Three poles of an outdoor circuit breaker stand on a hollow beam, 1700 mm long, with their linkage inside. Design its top with the front and rear walls; 600 a year, without press tools. Datum: the middle pole's axis at the beam's underside.

- Top face at z = 230. Poles at x = 0 and ±710, each with a 130 mm passage, and eight weld nuts with 12.5 mm pilots on a 240 mm circle, the first 22.5 degrees off x.
- A 25.4 mm square air block, welded round, hangs at y = -78 from each pole.
- Under each pole a crank housing, 190 mm wide along the beam, is welded to top and floor.
- M16 eye bolts at x = ±388, y = ±102 lift 450 kg.
- The floor between the walls is 250.5 mm wide.
- Front window 1435 x 125, middle at z = 113. Rear access 1620 wide, up to z = 200, above a separate sill 25.4 mm high.

Supports are 1420 mm apart. Between them hang 180 kg: the middle pole and a cabinet.

Rain falls on this beam, so I fold top, front and rear from one 4.76 mm S235 sheet. Two bends replace two 1700 mm welds along the upper edges.

Load is modest. At mid-span, 1766 N x 1420/4 = 627 N m. Top and floor lie 225 mm apart, so each carries 2790 N. Beside the middle passage and its air block's opening 98 mm of top remains, or 468 mm2, which gives 6 MPa.

Window and access leave only strips of wall between the supports, so the shear bends top and floor too, and that counts for more. Between two crank housings 520 mm are free. The top takes half of 883 N, and 441 N x 260 mm = 115 N m. With its strips of wall, 54.5 mm deep in front and 30 mm at the rear, it has a section modulus of 4640 mm3, which gives 25 MPa. S235 yields at 235 MPa.

The outside is 260 mm deep, to take the floor between the walls. The rear wall ends 25.4 mm short, where the sill goes. It is folded first, and being shorter it clears the brake's ram at the second fold. The access opening runs out through its lower edge.

Openings 37.4 mm square leave 6 mm round each air block for its weld. The nuts' pilot holes come within 3.4 mm of the bends and would be pulled out of shape, so they are drilled after folding. The other openings are laser-cut in the flat.

The model, in build123d:

```python
"""Beam hood."""

import math
from build123d import *

def polar(radius, angle):
    return Vector(radius * math.cos(math.radians(angle)), radius * math.sin(math.radians(angle)))


PLATE_5 = 4.76
CLEAR = {4: 4.5, 5: 5.5, 6: 6.6, 8: 9, 10: 11, 12: 13.5, 16: 17.5}  # clearance holes
SHEET_EDGE = 0.3  # the outer panels' cut edges are broken by hand before folding and welding
CAB_H = 457
GASKET_T = 3
PITCH = 710
BEAM_L, BEAM_D, BEAM_H = 1700, 260, 230
WINDOW_L = 1435
WINDOW_H = 125
WINDOW_Z = 573
ACCESS_L, ACCESS_H, ACCESS_Z, SILL_H = 1620, 180, 570, 25.4  # rear opening
VENT_R = 78
VENT_BLOCK = 25.4
LIFT_X, LIFT_Y = 388, 102
LIFT_D = 16
BEAM_Z = CAB_H + GASKET_T
BEAM_TOP = BEAM_Z + BEAM_H
LIFTS = [(i * LIFT_X, j * LIFT_Y) for i in (-1, 1) for j in (-1, 1)]
SUPPORT_BORE = 130
SUPPORT_PCD = 240
FLANGE_BOLTS = 8
BOLT_STEP = 360 / FLANGE_BOLTS
SEAT_BOLTS = [polar(SUPPORT_PCD / 2, (k + 0.5) * BOLT_STEP) for k in range(FLANGE_BOLTS)]
WELD_NUT_HOLE = 12.5
CUT = Mode.SUBTRACT


def outline(*corners):
    """A polygon through corners (x, y), or (x, y, radius) where they are rounded."""
    points = [tuple(c)[:2] for c in corners]
    clockwise = sum(a[0] * b[1] - a[1] * b[0] for a, b in zip(points, points[1:] + points[:1])) < 0
    rounded = [c for c in corners if isinstance(c, tuple) and len(c) == 3]
    with BuildSketch() as sketch:
        Polygon(*(points[::-1] if clockwise else points), align=None)
        for radius in sorted({c[2] for c in rounded}):
            fillet([v for v in sketch.vertices() if any(c[2] == radius and math.dist((v.X, v.Y), c[:2]) < 1e-4 for c in rounded)], radius)
    return sketch.sketch


def discs(diameter, places):
    with BuildSketch() as sketch:
        with Locations(*places):
            Circle(diameter / 2)
    return sketch.sketch


def channel(width, depth, wall, bend):
    """A folded U with its back on y = 0 and its legs toward +y."""
    out, inside = width / 2, width / 2 - wall
    return outline(
        (-out, depth), (-out, 0, bend + wall), (out, 0, bend + wall), (out, depth), (inside, depth),
        (inside, wall, bend), (-inside, wall, bend), (-inside, depth),
    )


def deburred(sheet, thickness):
    """A flat or folded sheet with its cut edges broken on both sides."""
    with BuildPart() as piece:
        add(sheet)
        folds = piece.faces().filter_by(GeomType.CYLINDER).edges().filter_by(GeomType.LINE)
        chamfer([edge for edge in piece.edges() if edge not in folds and abs(edge.length - thickness) > 1e-3], SHEET_EDGE)
    return piece.part


def folded_hood():
    """Top, front and rear of the beam, folded from one sheet; it lies on its top."""
    with BuildPart() as hood:
        extrude(Plane.YZ * channel(BEAM_D, BEAM_H, PLATE_5, PLATE_5), BEAM_L / 2, both=True)
        with BuildSketch(Plane.XZ):
            with Locations((0, BEAM_TOP - WINDOW_Z)):
                Rectangle(WINDOW_L, WINDOW_H)
        extrude(amount=BEAM_D, mode=CUT)
        with BuildSketch(Plane.XZ):  # access to the links
            with Locations((0, BEAM_TOP - ACCESS_Z)):
                RectangleRounded(ACCESS_L, ACCESS_H, 5)
            with Locations((0, BEAM_H)):  # the short leg clears the brake's ram
                Rectangle(BEAM_L, 2 * SILL_H)
        extrude(amount=-BEAM_D, mode=CUT)
        with BuildSketch():
            with GridLocations(PITCH, 0, 3, 1):
                Circle(SUPPORT_BORE / 2)
                with Locations((0, -VENT_R)):  # for the vent block and its weld
                    RectangleRounded(VENT_BLOCK + 12, VENT_BLOCK + 12, 2.5)
            add(discs(CLEAR[LIFT_D], LIFTS))
        extrude(amount=PLATE_5, mode=CUT)
    return hood.part


with BuildPart() as hood:
    add(deburred(folded_hood(), PLATE_5))
    with GridLocations(PITCH, 0, 3, 1), Locations(*SEAT_BOLTS):
        Hole(WELD_NUT_HOLE / 2)

result = hood.part
```
